The cover of a robot is a thin formed ABS shell held by four screws. Between them its rim would sag when somebody leans a hand on it, and the wall below could be pushed inward. Eight small supports under the rim should prevent both. That makes 2,400 a year.

Measure inward from the body's outline, and up from the floor.
- Wall: upright, from 4.1 to 8.1 mm in, top edge at 192.
- Cover: 4 mm thick, flat underside at 226, outer edge rounded to 12 mm. Its side wall leans inward by 3 degrees as it rises; at 165 its inner face is 1.5 mm in.

The supports stay on the cover when it is lifted off, and must find the wall by themselves when it is put back. Normally they shouldn't touch it, so that nothing rattles.

The shape is a constant profile, so I cut it from 10 mm ABS sheet. ABS can be cemented to the ABS cover, and no screw shows outside.

The upper edge gives a flat of 24 mm, from 14 to 38 mm in, for the cement. It starts inside the cover's rounded edge. The outer edge follows the 3 degree wall with a gap of 0.6 mm.

A ledge at 192.6 stands 0.6 mm over the wall's top. Under a leaning hand the cover sinks that far and then rests on the wall. Behind the wall a finger reaches down to 178.6, with 1 mm of play, and stops the wall from being pushed in. The finger's lower part slopes back until it is 5 mm from the wall, so the cover guides itself on. From its tip the inner edge slants up to the end of the cemented face, which braces the finger.

The part in build123d (millimetres):

```python
"""Cover rest. Cemented under the cover: it stands over the top edge of the wall (BAND in the names) and backs it with a finger. X runs inward from the body's outline, Y up from the floor."""

import math
from build123d import *

SKIRT_T = 4
BOND = 0.1
BAND_T = 4
BAND_TOP = 192
WALL = SKIRT_T + BOND + BAND_T
COVER_T, COVER_Z, COVER_TOP, COVER_LAP = 4, 165, 230, 2.5
COVER_DRAFT, COVER_EDGE = 3, 12  # draft and edge radius for thermoforming
REST_T = 10
REST_REACH = 38
REST_FINGER = 14
REST_GAP = 0.6


def outline(points, plane=Plane.XY, radius=0):
    with BuildSketch(plane) as sketch:
        with BuildLine():
            Polyline(*points, close=True)
        make_face()
        if radius:
            fillet(sketch.vertices(), radius)
    return sketch.sketch


ledge, top, knee, finger = BAND_TOP + REST_GAP, COVER_TOP - COVER_T, COVER_TOP - COVER_EDGE - 1, WALL + 1
face = lambda z: (COVER_T - COVER_LAP + REST_GAP + (z - COVER_Z) * math.tan(math.radians(COVER_DRAFT)), z)
with BuildPart() as rest:
    extrude(outline([face(ledge), (finger, ledge), (finger, ledge - 6), (finger + 4, ledge - REST_FINGER), (finger + 11, ledge - REST_FINGER),
                     (REST_REACH, top), (COVER_EDGE + 2, top), face(knee)]), REST_T)

result = rest.part
```
